A wheeled robot of 225 kg has a bumper rail across its nose. Two arms, 110 mm either side of the middle, tie it to the hull. Design the arm; 120 are needed a year.

Datum: the middle of the rail's rear face, in the arm's plane.

- The rail is 40 mm high and is welded on at the datum.
- The hull's end plate leans 28° from the vertical, its top forward. It has two holes for M6 screws, put in from inside: 77.7 mm back and 98.9 up, and 104.4 back and 48.6 up.
- An 18 mm rod joins both arms, 69 mm back and 79 up.
- A hit on the rail's end pushes one arm back with 3,100 N and pulls the other forward with 1,600 N, at the datum.
- Nothing may hang below the rail's underside, 20 mm down.
- Outdoors, and within reach of hands.

The load arrives well below the screws, so the arm is a flat hook: a heel along the sloping plate, a short neck down, and a toe forward to the rail. One profile cut from 15 mm S235 plate gives all three, and S235 welds readily to rail and rod.

Neck and toe are 24 mm deep. Where the neck meets the heel, 3,100 N × 16 mm over 15 × 24²/6 = 1,440 mm³ is 34 MPa. The inner corner there has an 8 mm radius.

The screws enter the heel's edge in two blind M6 threads, 12 mm deep, with 4.5 mm of steel on either side. The pulled arm pivots on its top edge: 1,600 N × 109 mm over the lower screw's 68 mm is 2.6 kN, well within an M6. The heel runs past both screws, so a push bears on the plate.

The rod's hole is 18.2 mm, for a slip fit before welding. Tumbling breaks the edges.

The model, in build123d:

```python
"""Front bumper arm.

x runs back from the body's middle, y up from the ground, and z through the plate; the brief's datum is at (-545, 178, 7.5).
"""

import math
from functools import cache
from build123d import *

PITCH = {3: 0.5, 4: 0.7, 5: 0.8, 6: 1, 8: 1.25, 10: 1.5}


def tan(degrees):
    return math.tan(math.radians(degrees))


def cos(degrees):
    return math.cos(math.radians(degrees))


def sin(degrees):
    return math.sin(math.radians(degrees))


HULL_T = 3
GUNWALE_Z = 362
PROW, RAKE = 511, 28  # half length at the gunwale's underside, and the end plates' lean
ARM_T = 15
ARM_W = 24
ARM_TOP = -82
ARM_HEEL = -165
ARM_SCREWS = (-93, -150)
ROD_HOLE = 18.2
ROD_Y = 476
ROD_Z = 257
BAR_Z = 178
BAR_Y = (545, 584)  # from the body's middle to the back of the front and of the rear bumper rail


def broken(profile):
    """A turned profile with its chamfers drawn out as (diameter, z); its two ends run out into the end faces."""
    ends = [(profile[0][0] - 20, profile[0][1]), *profile, (profile[-1][0] - 20, profile[-1][1])]
    points = []
    for before, here, after in zip(ends, ends[1:], ends[2:]):
        for other in (before, after) if len(here) > 2 else (here,):
            dr, dz = (other[0] - here[0]) / 2, other[1] - here[1]
            share = here[2] / math.hypot(dr, dz) if len(here) > 2 else 0
            points.append((here[0] + 2 * dr * share, here[1] + dz * share))
    return points


def broken_bore(profile):
    """The same for a bore, whose ends open outward."""
    return [(-d, z) for d, z in broken([(-d, *rest) for d, *rest in profile])]


def half_section(outside, inside=None):
    """The sketch that a turned piece is revolved from."""
    outer = broken(outside)
    inner = broken_bore(inside) if inside else [(0, outer[0][1]), (0, outer[-1][1])]
    with BuildSketch(Plane.XZ) as section:
        with BuildLine():
            Polyline(*[(d / 2, z) for d, z in outer + inner[::-1]], close=True)
        make_face()
    return section.sketch


def blind_thread(plane, points, d, depth):
    """Blind tapped holes: the thread, then three pitches of tap drill and its point."""
    drill = (d - PITCH[d]) / 2
    end = depth + 3 * PITCH[d]
    with BuildPart() as hole:
        revolve(half_section([(0.01, -end - drill * tan(20)), (2 * drill, -end), (2 * drill, -depth), (d, -depth), (d, 0)]), Axis.Z)
    for point in points:
        add(plane.location * Pos(*point) * hole.part, mode=Mode.SUBTRACT)


END_FACE = Pos(0, -PROW, GUNWALE_Z - HULL_T) * Rot(90 + RAKE, 0, 0)  # an end plate's outer face, from the body's middle


def on_end_face(v, out=0):
    """A place on or off an end plate, as (y, z) from the body's middle."""
    point = (END_FACE * Pos(0, v, out)).position
    return point.Y, point.Z


ARM_SEAT = Plane((*on_end_face(0), ARM_T / 2), x_dir=(-sin(RAKE), cos(RAKE), 0), z_dir=(cos(RAKE), sin(RAKE), 0))
ARM_THREAD = 12


def bumper_arm(reach):
    """Flat in (y, z): its heel lies on the end plate and its toe carries the rail."""
    front, low, high = -ROD_Y - ARM_W * 3 / 4, BAR_Z - ARM_W / 2, BAR_Z + ARM_W / 2
    top, heel = on_end_face(ARM_TOP), on_end_face(ARM_HEEL)
    back = front + ARM_W
    corners = [top, on_end_face(ARM_TOP, (top[0] - front + 2) / cos(RAKE)), (front, ROD_Z - ARM_W), (front, high), (-reach, high), (-reach, low), (back, low), on_end_face(ARM_HEEL, (heel[0] - back) / cos(RAKE)), heel]
    with BuildPart() as arm:
        with BuildSketch() as outline:
            Polygon(*corners, align=None)
            fillet([v for v in outline.vertices() if any((Vector(v) - Vector(corners[k])).length < 0.1 for k in (1, 3, 6, 7))], 8)
            with Locations((-ROD_Y, ROD_Z)):
                Circle(ROD_HOLE / 2, mode=Mode.SUBTRACT)
        extrude(amount=ARM_T)
        blind_thread(ARM_SEAT, [(v, 0) for v in ARM_SCREWS], 6, ARM_THREAD)
    return arm.part


@cache
def make_front_bumper_arm():
    return bumper_arm(BAR_Y[0])


result = make_front_bumper_arm()
```
